Two places on a field robot need a cross member between a pair of upright plates, and one part should serve both.

- **Span:** the plates' inner faces are 137 mm apart in both places. Each plate has a 4.5 mm hole for an M4 screw on the member's axis, put in from outside.
- **At the rear:** a pair, 32 mm apart, carries a lying bottle 66 mm in diameter that weighs 0.55 kg full. Rubber bands go round bottle and members and pull with about 25 N, so nothing may cut them.
- **At the front:** a pair shields a sensor. Each member may take a push of 200 N at mid-span.
- **Surroundings:** rain, soil and spray liquid.

That makes four a year.

The push at the front decides the section, since the bottle weighs little. Taken as freely supported, 200 N at mid-span gives 200 x 137 / 4 = 6,850 N mm. A 12 mm round bar has a modulus of 170 mm³, so the stress is 40 MPa, well inside what 6061-T6 allows.

A round bar is also kind to the rubber bands and gives the bottle a smooth line to rest on. At 12 mm there are 4 mm of metal round each M4 thread and a broad face against the plate.

The rod is 137 mm long, so it spaces the plates as the screws draw them in. Each end has an M4 thread 10 mm deep and a 0.5 mm chamfer. I start from bright bar that is already 12 mm, so the lathe only faces, chamfers and taps the ends. Bare aluminium is enough against rain.

CAD program (FreeCAD, mm):

```python
"""Bottle rod."""

import math
import FreeCAD as App
import Part
from FreeCAD import Vector

PLATE = 8
LEAD_IN = 0.5  # chamfers of turned edges
PITCH = {2.5: 0.45, 3: 0.5, 4: 0.7, 5: 0.8, 6: 1, 10: 1.5, 12: 1, 16: 1.5}
RAIL_IN = 60.5
RAIL_OUT = RAIL_IN + PLATE
BOTTLE_ROD_D = 12
Z = Vector(0, 0, 1)
BOTH = (1, -1)


def core_of(d):
    return round(d - PITCH[d], 2)


def tapped_blind(shape, d, at, along, thread):
    depth = thread + math.ceil(3 * PITCH[d])
    r = core_of(d) / 2
    shape = shape.cut(Part.makeCylinder(d / 2, thread, at, along))
    shape = shape.cut(Part.makeCylinder(r, depth, at, along))
    tip = Part.makeCone(r, 0, r / math.tan(math.radians(59)), at + along * depth, along)
    return shape.cut(tip)


def turn(outside):
    points = [(0, outside[0][1]), *outside, (0, outside[-1][1])]
    line = [Vector(r, 0, z) for r, z in points]
    section = Part.Face(Part.makePolygon(line + line[:1]))
    return section.revolve(Vector(0, 0, 0), Z, 360)


BOTTLE_ROD_OUTSIDE = [
    (BOTTLE_ROD_D / 2 - LEAD_IN, -RAIL_OUT),
    (BOTTLE_ROD_D / 2, -RAIL_OUT + LEAD_IN),
    (BOTTLE_ROD_D / 2, RAIL_OUT - LEAD_IN),
    (BOTTLE_ROD_D / 2 - LEAD_IN, RAIL_OUT),
]


def make_bottle_rod():
    rod = turn(BOTTLE_ROD_OUTSIDE)
    for s in BOTH:
        rod = tapped_blind(rod, 4, Vector(0, 0, s * RAIL_OUT), Vector(0, 0, -s), 10)
    return rod.removeSplitter()


result = make_bottle_rod()
Part.show(result)
```
